- Where a tap-off box plugs into busbar trunking, this piece seals the joint between the box's back wall and the trunking's face, IP54.
- Datum: middle of the outlet, mm, seen from the front.
- Back wall: opening 68 wide x 176 high on the datum, for the live plug. Below it, a 52 x 17 hole at 112.5 down lets out an earth strap of 50 x 15.
- Trunking face: flat, 95 up and 95 down from the datum, and 4 behind the wall once the box is clamped home. There is no face behind the earth strap.
- The earth contacts on that strap begin 7 behind the wall.
- The box may be plugged and unplugged many times, so the seal stays on the box.
- Quantity: 1,000 a year.

Two leaks need closing: round the live opening, where there is a face to press on, and round the earth strap, where there is none. One piece of soft closed-cell foam does both, cut on a steel-rule die and stuck to the back wall.

The foam is 6 mm thick and is squeezed to 4 mm when the box is home, a third of its thickness. Round the strap it stays uncompressed, and 6 mm still leaves 1 mm to the earth contacts.

The main window matches the wall's opening, 68 x 176 mm. The foam is 15 mm wide at the sides. Above, it is 7 mm wide and ends level with the trunking's top edge, since more would press on nothing.

The strap's hole is 48 x 13 mm, 2 mm smaller than the strap each way. The foam is stretched round the copper and so closes the gap in the wall without any pressure from behind.

CAD program (CadQuery, mm):

```python
"""Plug gasket."""

import cadquery as cq

PLUG_FOAM = 6
TRUNK = 95
POLE = 45
EARTH = (1.5 - 4) * POLE
STRAP = (50, 50, 15)
PLUG_OPENING = (68, 176)  # as in the back wall

half = PLUG_OPENING[0] / 2 + 15
bottom = EARTH - 22

opening = (
    cq.Workplane("XY")
    .rect(*PLUG_OPENING)
    .extrude(PLUG_FOAM)
    .edges("|Z")
    .fillet(4)
)
strap_slot = (
    cq.Workplane("XY")
    .center(0, EARTH)
    .rect(STRAP[0] - 2, STRAP[2] - 2)
    .extrude(PLUG_FOAM)
)

gasket = (
    cq.Workplane("XY")
    .center(0, (bottom + TRUNK) / 2)
    .rect(2 * half, TRUNK - bottom)
    .extrude(PLUG_FOAM)
    .edges("|Z")
    .fillet(8)
    .cut(opening)
    .cut(strap_slot)
)

result = gasket
```
